At the rear foot of a platform's lifting arm, a roller runs in a steel channel, whose flanges reach 25.4 mm out from its web, and this pin carries the roller beside the arm. In line from the channel's web come 6.5 mm of free room, the roller, 30 mm wide, 53.2 mm across and bushed for a 35 mm shaft, a 0.5 mm gap, the arm's boss, 60 mm long with a 30 mm bush at its middle, and a 6 mm washer of 52 mm diameter. With the deck's load midway across, the roller is pushed up or down with as much as 8 kN, the pin must come out in a farm workshop with simple tools, and 300 are wanted yearly.

The roller overhangs the arm, so bending rules. The flanges bear only on the 18.9 mm of the roller nearest the web, and from the middle of that to the edge of the arm's bush is 36 mm: 8,000 × 36 / 4,209 = 68 MPa in a 35 mm shank. With the deck's load out to one side a roller takes more, yet even 24 kN would give only 205 MPa, against a yield of some 650 MPa. Such a stress is low for 42CrMo4, but a hard surface is wanted for the bushes, so I turn the pin, induction harden it and grind it to 34.95 mm.

The head goes on the channel side, where only 6.5 mm is free. It is 6 mm thick and 48 mm across, enough to keep the roller on.

On the other side a standard circlip holds everything and comes off with pliers. The pin can then be drawn, but only once the roller is out of its channel, since the web stands in the head's way. The circlip's groove, 33 mm in diameter and 1.6 mm wide, begins 96.8 mm from the head: the stack of 96.5 mm and 0.3 mm of play. Beyond the seat a short tip backs the groove, with a chamfer to lead the pin through the bushes.

The part in build123d (millimetres):

```python
"""Lower roller pin."""

from build123d import *

UP, DOWN = (Align.CENTER, Align.CENTER, Align.MIN), (Align.CENTER, Align.CENTER, Align.MAX)
LEAD_IN = 1
PIN_PLAY = 0.05
SIDE_PLAY = 0.5
END_PLAY = 0.3
PIN_COLLAR, PIN_HEAD, PIN_TIP, PIN_RELIEF, RELIEF_DEPTH = 8, 6, 6, 1, 0.6
CIRCLIP = {20: (19, 1.3, 1.2, 2.6), 25: (23.9, 1.3, 1.2, 3), 30: (28.6, 1.6, 1.5, 3.5), 35: (33, 1.6, 1.5, 3.9)}  # DIN 471: groove, slot, ring, width
BOSS_L = 60
LONG_BOSS_L = 2 * BOSS_L + SIDE_PLAY
ROLLER_W = 30
WIDE_HEAD = (48, PIN_HEAD)
PIN_WASHER = (52, 35, 6)
LOWER_ROLLER_PIN, UPPER_ROLLER_PIN = ((35, PIN_WASHER[2] + boss + SIDE_PLAY + ROLLER_W) for boss in (BOSS_L, LONG_BOSS_L))


def headed_shank(d, length, head):
    """A ground shank with its head (diameter, length) under z = 0."""
    with BuildPart() as part:
        Cylinder(head[0] / 2, head[1], align=DOWN)
        Cylinder((d - PIN_PLAY) / 2, length, align=UP)
        rims = part.edges().filter_by(GeomType.CIRCLE).group_by(Axis.Z)
        chamfer(rims[0] + rims[-1], LEAD_IN)
        with BuildSketch(Plane.XZ):  # a round relief, for the grinding wheel and against quench cracks
            SlotCenterPoint((d, PIN_RELIEF), (d / 2 - RELIEF_DEPTH + PIN_RELIEF, PIN_RELIEF), 2 * PIN_RELIEF)
        revolve(axis=Axis.Z, mode=Mode.SUBTRACT)
    return part.part


def pin(d, grip, head=None):
    """A headed pin with a DIN 471 groove beyond the grip."""
    groove, slot = CIRCLIP[d][:2]
    with BuildPart() as part:
        add(headed_shank(d, grip + END_PLAY + PIN_TIP, head or (d + PIN_COLLAR, PIN_HEAD)))
        with BuildSketch(Plane.XY.offset(grip + END_PLAY)):
            Circle(d)
            Circle(groove / 2, mode=Mode.SUBTRACT)
        extrude(amount=slot, mode=Mode.SUBTRACT)
    return part.part


result = pin(*LOWER_ROLLER_PIN, WIDE_HEAD)
```
